Please draw the large gear that turns a robot's forearm. It sits on the rear end of a hollow shaft, 70 mm outside; that end face is zero, and rearward is positive.

The shaft has eight M6 threads on a 56 mm circle. A taper roller bearing (70 x 100 x 20) sits on it with its back at -4, and your gear must also press on that bearing, through a 0.5 mm shim chosen at assembly to set the preload. The pinion has module 1 and 17 teeth from 1 to 16, at a fixed 85.5 mm centre distance that nobody can adjust.

Another shaft's hub, 32 mm across, passes through the middle, and that shaft's own wheel begins at 19. The room round the gear is 168 mm across. Torque is 130 N m at peak, reversing, in semi-fluid grease. 1,000 a year.

Centre distance and pinion fix the teeth: 2 x 85.5 - 17 = 154 of module 1, 156 mm over the tips. At 130 N m the tooth force is 130 / 0.077 = 1.7 kN. It reverses all day, so I take 16MnCr5, turn and hob it, case-harden it and grind the seat. The centres can't be set, so each tooth is cut 0.04 mm thin to keep the mesh from binding.

The rim is 14 mm wide, from 1 to 15, and stays 4 mm clear of the next wheel. An 82 mm hub reaches forward over the shaft's end to -3.5, where the shim and the bearing begin. A ground recess in it centres the gear on the 70 mm shaft.

Eight M6 screws clamp it, with their heads sunk 7 mm. At 10 kN each, friction holds 8 x 10 x 0.15 x 28 = 336 N m, so no key is needed. A 37 mm hole clears the inner hub.

CAD program (CadQuery, mm):

```python
"""Roll wheel. z runs forward along the shaft's axis: the shaft's end face, the brief's zero, lies at z = -142, and the brief's rearward is -z."""

from math import acos, cos, degrees, pi, radians, sin, tan
import cadquery as cq

EDGE = 0.5  # lead-in on bores and shoulders
EASY = 0.04  # a pilot or a sliding seat is so much smaller
FIXED_PLAY = 0.04  # off each hobbed tooth at fixed centres, as here
CLEAR = {3: 3.4, 4: 4.5, 5: 5.5, 6: 6.6, 8: 9, 10: 11, 12: 13.5, 20: 22}  # ISO 273


def on_shaft(d):
    """A bearing's seat on a shaft, k5 to n5."""
    return round(d + (0.01 if d < 30 else 0.02 if d < 60 else 0.03), 2)


SHIM = 0.5
GEAR_WALL = (-138, -124)
ROLL_SHAFT_D = on_shaft(70)
ROLL_SHAFT_X = (-142, 284)
ROLL_PCD = 56
ROLL_SLOW = (1, 154, 17)
ROLL_WHEEL_X = (-157, -143)


def polar(r, angle):
    return r * cos(radians(angle)), r * sin(radians(angle))


def flank(module, teeth, play):
    """(radius, half the tooth's angle) along a 20 degree involute, from root to tip."""
    r = module * teeth / 2
    base, root = r * cos(radians(20)), r - 1.25 * module
    at_base = (pi / 2 - play / module) / teeth + tan(radians(20)) - radians(20)
    return [(q, at_base - tan(acos(base / q)) + acos(base / q)) for q in (root, 0.55 * root + 0.45 * (r + module), r + module)]


def tip(module, teeth):
    return module * (teeth + 2)


def tooth_gaps(module, teeth, z0, z1, play):
    """The spaces between spur teeth, to cut from a blank of the tip diameter."""
    (root, a0), (middle, a1), (top, a2) = flank(module, teeth, play)
    top += 0.03
    a0, a1, a2 = degrees(a0), degrees(a1), degrees(a2)
    pitch = 360 / teeth
    gaps = cq.Workplane("XY", origin=(0, 0, z0)).circle(tip(module, teeth) / 2 + 1).moveTo(*polar(root, -a0))
    for k in range(teeth):
        at = k * pitch
        gaps = (
            gaps.threePointArc(polar(middle, at - a1), polar(top, at - a2))
            .lineTo(*polar(top, at + a2))
            .threePointArc(polar(middle, at + a1), polar(root, at + a0))
            .lineTo(*polar(root, at + pitch - a0))
        )
    return gaps.close().extrude(z1 - z0)


rear, front = ROLL_WHEEL_X
hub_front = GEAR_WALL[0] - SHIM
seat = ROLL_SHAFT_X[0]
rim_r = tip(*ROLL_SLOW[:2]) / 2
hub_r = 82 / 2
seat_r = (ROLL_SHAFT_D + EASY) / 2
bore_r = 37 / 2

wheel = (
    cq.Workplane("XZ")
    .polyline([
        (bore_r + EDGE, rear),
        (rim_r - EDGE, rear),
        (rim_r, rear + EDGE),
        (rim_r, front - EDGE),
        (rim_r - EDGE, front),
        (hub_r, front),
        (hub_r, hub_front - EDGE),
        (hub_r - EDGE, hub_front),
        (seat_r + EDGE, hub_front),
        (seat_r, hub_front - EDGE),
        (seat_r, seat),
        (bore_r + EDGE, seat),
        (bore_r, seat - EDGE),
        (bore_r, rear + EDGE),
    ])
    .close()
    .revolve(360, (0, 0), (0, 1))
)
wheel = wheel.cut(tooth_gaps(*ROLL_SLOW[:2], rear, front, FIXED_PLAY))
wheel = (
    wheel.faces("<Z")
    .workplane(origin=(0, 0, rear))
    .polarArray(ROLL_PCD / 2, 22.5, 360, 8)
    .cboreHole(CLEAR[6], 11, 7)
)

result = wheel
```
